This arm carries one motor of a racing quadcopter. Four identical ones meet at the craft's centre at right angles, and a bent one must draw straight out along its own length.

Requirements, measured from the craft's centre along the arm:
- Flat plates clamp it from above and below, out to 34.6 mm. M3 screws pass through at 21.6 and 28.3 mm.
- The motor's axis is at 105 mm, and its base is 23.4 mm across at the foot. It stands on the top face. Two M3 threads, 4 mm deep, lie 9.5 mm from the axis, at 135 and 315 degrees from the outward direction. The motor's shaft ends 0.3 mm above that face and must turn freely.
- Three wires, 5.1 mm wide side by side, lie on top.
- Thrust is 9.5 N upward; crashes hit much harder.
- It should block little of the propeller's air, weigh little and be cheap to replace.
- 1,200 a year, plus spares.

Air and wires set the width: 6 mm is just enough for the wires. A 6 x 6 mm bar of 7075-T6 aluminium sees 9.5 x 66 / 36 = 17 MPa at full thrust, and yields only at about 274 N at the motor. Carbon would be lighter, but this is a part that gets replaced, so cheap sheet wins. The router steps, drills and profiles it in one set-up.

Toward the plates the bar widens to 10 mm, which leaves 3.4 mm beside each screw hole. The inner end is stepped to key into its neighbours with 0.2 mm of play. All steps run along or across the arm, so it draws straight out. A 5 mm wide window lightens the root where the plates cover it.

The oval motor pad is 27 x 22 mm. It is thinned from below to 4.2 mm, and a 9 mm hole keeps it clear of the turning shaft.

The model, in build123d:

```python
"""Arm. A solid bar from the plates to the pad. All steps of the key run along or across the arms, so each arm draws straight out."""

import math
from build123d import *

MOTOR_R = 105  # half of the motor diagonal
ARM = 6  # square section of the free length
ARM_ROOT_W, ARM_ROOT_R, ARM_NECK_R = 10, 32, 39  # width at the screws, and where it tapers to the free length
ARM_KEY = ((0, 0), (0, 3), (5, 3), (5, 7), (7, 7))  # stepped flank; the next arm has its counterpart
ARM_KEY_END, ARM_KEY_GAP, ARM_KEY_CORNER = 16, 0.2, 1.3
ARM_WINDOW = (9, 18.5, 5)  # from, to, width: through the root, between the plates
ARM_BLEND, PAD_BLEND = 6, 3
PAD_L, PAD_W = 27, 22  # oval motor pad
PAD_HOLE = 9  # under the motor's shaft
PAD_T, PAD_STEP, PAD_STEP_ROUND = 4.2, 10.5, 1  # the pad is thinned from below, from so far inboard of the motor's axis
LEAD_IN = 0.3  # chamfer where a screw enters
M3_CLEAR = 3.2
STACK_PITCH = 30.5  # standard flight controller hole square
POST_PITCH = 40
STACK_R, POST_R = STACK_PITCH / math.sqrt(2), POST_PITCH / math.sqrt(2)
MOUNT_FAR = 19
MOUNT_TURN = 45
BOTTOM = (Align.CENTER, Align.CENTER, Align.MIN)


def polar(r, angle):
    return r * math.cos(math.radians(angle)), r * math.sin(math.radians(angle))


ROOT_HOLES = [(STACK_R, 0), (POST_R, 0)]
PAD_HOLES = [(MOTOR_R + x, y) for x, y in (polar(MOUNT_FAR / 2, MOUNT_TURN + a) for a in (90, 270))]  # two screws a motor, to save weight: the 19 mm pair


def lead_ins(places, z=0.0):
    """Chamfers the M3 holes at their lower mouths, which lie at z."""
    with BuildPart() as cones:
        with Locations(*((x, y, z) for x, y in places)):
            Cone(M3_CLEAR / 2 + LEAD_IN, M3_CLEAR / 2, LEAD_IN, align=BOTTOM)
    return cones.part


half, (start, end, width) = ARM_KEY_GAP / 2, ARM_WINDOW
key = [(x + half, y - half) for x, y in ARM_KEY[1:]]
mate = [(y + half, half - x) for x, y in ARM_KEY[1:]]
shank = [(ARM_KEY_END, ARM_ROOT_W / 2), (ARM_ROOT_R, ARM_ROOT_W / 2), (ARM_NECK_R, ARM / 2), (MOTOR_R, ARM / 2)]
chamfers = lead_ins(ROOT_HOLES), lead_ins(PAD_HOLES, ARM - PAD_T)
with BuildPart() as arm:
    with BuildSketch() as outline:
        Polygon((half, half), *mate, *((x, -y) for x, y in shank), *reversed(shank), *reversed(key), align=None)
        fillet([v for v in outline.vertices() if math.hypot(v.X, v.Y) < math.hypot(*ARM_KEY[-1]) - 1], ARM_KEY_CORNER)
        fillet([v for v in outline.vertices() if ARM_KEY_END <= v.X <= ARM_NECK_R], ARM_BLEND)
        with Locations((MOTOR_R, 0)):
            SlotOverall(PAD_L, PAD_W)
        fillet([v for v in outline.vertices() if v.X > MOTOR_R - PAD_L and ARM / 4 < abs(v.Y) < ARM], PAD_BLEND)
        with Locations(((start + end) / 2, 0)):
            SlotOverall(end - start, width, mode=Mode.SUBTRACT)
    extrude(amount=ARM)
    with BuildSketch(Plane.XZ):
        with Locations((MOTOR_R - PAD_STEP, ARM - PAD_T)):
            RectangleRounded(2 * PAD_L, ARM, PAD_STEP_ROUND, align=(Align.MIN, Align.MAX))
    extrude(amount=PAD_W, both=True, mode=Mode.SUBTRACT)
    with Locations(*ROOT_HOLES, *PAD_HOLES):
        Hole(M3_CLEAR / 2)
    with Locations((MOTOR_R, 0)):
        Hole(PAD_HOLE / 2)
    add(chamfers, mode=Mode.SUBTRACT)

result = arm.part
```
